Each side of a scrubber's hood is held on the chassis at one point, and the cleaner frees it by hand to change brushes. Design the piece that bridges the gap. Two per machine, 600 a year.

It stands square on the outer face of a 4 mm stainless side plate, over a 5.5 mm hole that is open from inside. The hood's wall, 3 mm ABS, has its own 5.5 mm hole on the same axis. Its inner face is 77.3 mm from the plate on that axis and leans inward by 7 degrees toward the top. Between 5 and 11 mm from the plate a steel link swings past and comes within 6.9 mm of the axis. Hood and bumper weigh under 3 kg, so allow 15 N at the outer end. Water and detergent run down it.

This is a spacer with a thread in each end: the inner one for a fixed screw through the plate, the outer one for a thumb screw through the hood. Both are M5, to suit the holes, and 14 mm deep.

The swinging link sets the diameter. At 12 mm it clears the pin by 0.9 mm; a 14 mm pin would touch. Strength is no concern: 15 N at 76.5 mm bends the section round the threaded hole with 7 MPa.

The length is 76.5 mm, just short of the wall, so the hood slides past and the thumb screw then draws it against the end. A 1 mm chamfer there keeps the edge off the leaning wall. Stainless steel stands the detergent and holds a thread that is used daily. It is turned from bar.

The model, in build123d:

```python
"""Hood pin."""

from build123d import *

UP = (0, 0, 1)
DOWN = (0, 0, -1)
LEFT = (1, 0, 0)
AFT = (0, 1, 0)
HANG = (Align.CENTER, Align.CENTER, Align.MAX)


def at(x, y, z, way=UP, across=None):
    """A place whose z axis points that way."""
    return Plane((x, y, z), across or (AFT if abs(way[0]) > 0.9 else LEFT), way).location


def drill(places, d, depth, start=0.0):
    """Holes that run down the z axis of each place."""
    with Locations(*[place * Pos(0, 0, -start) for place in places]):
        Cylinder(d / 2, depth, align=HANG, mode=Mode.SUBTRACT)


def drill_blind(places, d, depth, start=0.0):
    """Blind holes that end in the drill's point."""
    drill(places, d, depth, start)
    with Locations(*[place * Pos(0, 0, -start - depth) for place in places]):
        Cone(0, d / 2, 0.3 * d, align=HANG, mode=Mode.SUBTRACT)


def turned(*profile):
    """A body of revolution about z from (radius, z) corners."""
    with BuildPart() as body:
        with BuildSketch(Plane.XZ):
            Polygon(*profile, align=None)
        revolve(axis=Axis.Z)
    return body.part


PLATE = 4  # stainless sheet of chassis, deck and brackets
SIDE_X = 180  # inner face of the side plates
SIDE_OUT = SIDE_X + PLATE
HOOD_PIN_X = 260.5

length = HOOD_PIN_X - SIDE_OUT
with BuildPart() as pin:
    add(turned((0, 0), (6, 0), (6, length - 1), (5, length), (0, length)))
    drill_blind([Pos(0, 0, length), at(0, 0, 0, DOWN)], 5, 14)

result = pin.part
```
